A robot's tool head needs a bracket to hold an air-driven polishing spindle beside its central hub, whose end face is the datum plane and whose axis is the origin. The hub offers a Ø25 × 4 mm spigot, a Ø6 pin at (0, 20), M4 threads at (±20, 0) and the way for four long M6 screws on Ø40 at 45°; the spindle's clamp, 58 × 18 mm, lies against the same plane, centred at (71, −29), with two M6 screws 44 mm apart on a line at 38°. A gripper, 42 mm wide, is screwed to the hub's flat side at y = 28 and stands 6 mm past the plane. The spindle's axis runs 20 mm behind the plane, square to that line, and pushes with up to 150 N; the bracket counts towards the arm's 5 kg payload, and 100 are made a year.

Hub and clamp meet the same plane, so a flat plate joins them without a bend. It is laser-cut from 8 mm 6061, its holes are drilled and reamed in a jig, and it is black anodised.

The outline is a Ø54 disc on the hub, an arm that narrows from 40 to 28 mm, and a 22 × 58 mm pad that covers the clamp. The spigot centres the plate and the pin sets its angle. The four long M6 screws pass through it.

A Ø56 disc would touch the gripper's back at (0, 28) with no gap, and an edge cut only 0.2 mm too large would hold the gripper off its seat on the hub. At Ø54 the disc leaves a gap of 1 mm there and 3.7 mm of metal outside the M6 holes.

The spindle's push acts 24 mm from the plate's mid-plane and bends it with 150 × 0.024 = 3.6 N·m. The weakest place is beside a 26 × 12 mm slot, where two legs 20 mm wide in all remain. There the stress is 3,600 / (20 × 8² / 6) = 17 MPa. The push also bends the arm sideways, which adds about 2 MPa; both are far below yield.

The part in build123d (millimetres):

```python
"""Spindle arm."""

import math
from build123d import *

CLEAR = {3: 3.4, 4: 4.5, 5: 5.5, 6: 6.6, 8: 9, 10: 11, 12: 13.5, 16: 18}
FLANGE_PCD = 40
HUB_SQUARE = 56
GRIPPER_GAP = 1  # from the disc's edge to the gripper's back, which lies on the hub's flat side
HUB_SPIGOT = (25, 4)  # its diameter and length; it enters the arm's middle bore
SPINDLE_AT = (71, -29)
SPINDLE_ANGLE = -52
SPINDLE_ARM_T = 8
CLAMP_PITCH = 44
UP = Plane.XY
MIDDLE = [(0, 0)]
CUT = Mode.SUBTRACT


def polar(r, angle):
    return r * math.cos(math.radians(angle)), r * math.sin(math.radians(angle))


def ring(pcd, n, start=0):
    return [polar(pcd / 2, start + 360 * k / n) for k in range(n)]


def moved(plane, at):
    return Plane(plane.from_local_coords((*at, 0)), plane.x_dir, plane.z_dir)


def rod(plane, d, z0, z1, at=MIDDLE, mode=Mode.ADD):
    with Locations(*[moved(plane, p).offset((z0 + z1) / 2) for p in at]):
        Cylinder(d / 2, abs(z1 - z0), mode=mode)


def bore(plane, d, z0, z1, at=MIDDLE):
    rod(plane, d, z0, z1, at, CUT)


def outline_round(r0, r1, apart):
    """The outline round two circles, one at the origin and one along x."""
    lean = math.degrees(math.acos((r0 - r1) / apart))
    (x0, y0), (x1, y1) = polar(r0, lean), polar(r1, lean)
    x1 += apart
    return Face(Wire([Edge.make_three_point_arc((x0, y0), (-r0, 0), (x0, -y0)), Edge.make_line((x0, -y0), (x1, -y1)),
                      Edge.make_three_point_arc((x1, -y1), (apart + r1, 0), (x1, y1)), Edge.make_line((x1, y1), (x0, y0))]))


FLANGE_DOWEL = [(0, FLANGE_PCD / 2)]
CLAMP_SCREWS = [(SPINDLE_AT[0] + x, SPINDLE_AT[1] + y) for x, y in ring(CLAMP_PITCH, 2, SPINDLE_ANGLE + 90)]
HUB_SCREWS = ring(FLANGE_PCD, 2)  # they keep the head in one piece when it is off the flange

reach, lean = math.hypot(*SPINDLE_AT), math.degrees(math.atan2(SPINDLE_AT[1], SPINDLE_AT[0]))
with BuildPart() as arm:
    with BuildSketch():
        Circle(HUB_SQUARE / 2 - GRIPPER_GAP)
        add(Rot(0, 0, lean) * outline_round(20, 14, reach))
        with Locations(SPINDLE_AT):
            RectangleRounded(22, 58, 5, rotation=SPINDLE_ANGLE)
        with Locations(polar(0.58 * reach, lean)):
            SlotOverall(26, 12, rotation=lean, mode=CUT)
    extrude(amount=SPINDLE_ARM_T)
    bore(UP, CLEAR[6], 0, SPINDLE_ARM_T, ring(FLANGE_PCD, 4, 45) + CLAMP_SCREWS)
    bore(UP, HUB_SPIGOT[0], 0, SPINDLE_ARM_T)
    bore(UP, 6, 0, SPINDLE_ARM_T, FLANGE_DOWEL)
    bore(UP, CLEAR[4], 0, SPINDLE_ARM_T, HUB_SCREWS)

result = arm.part
```
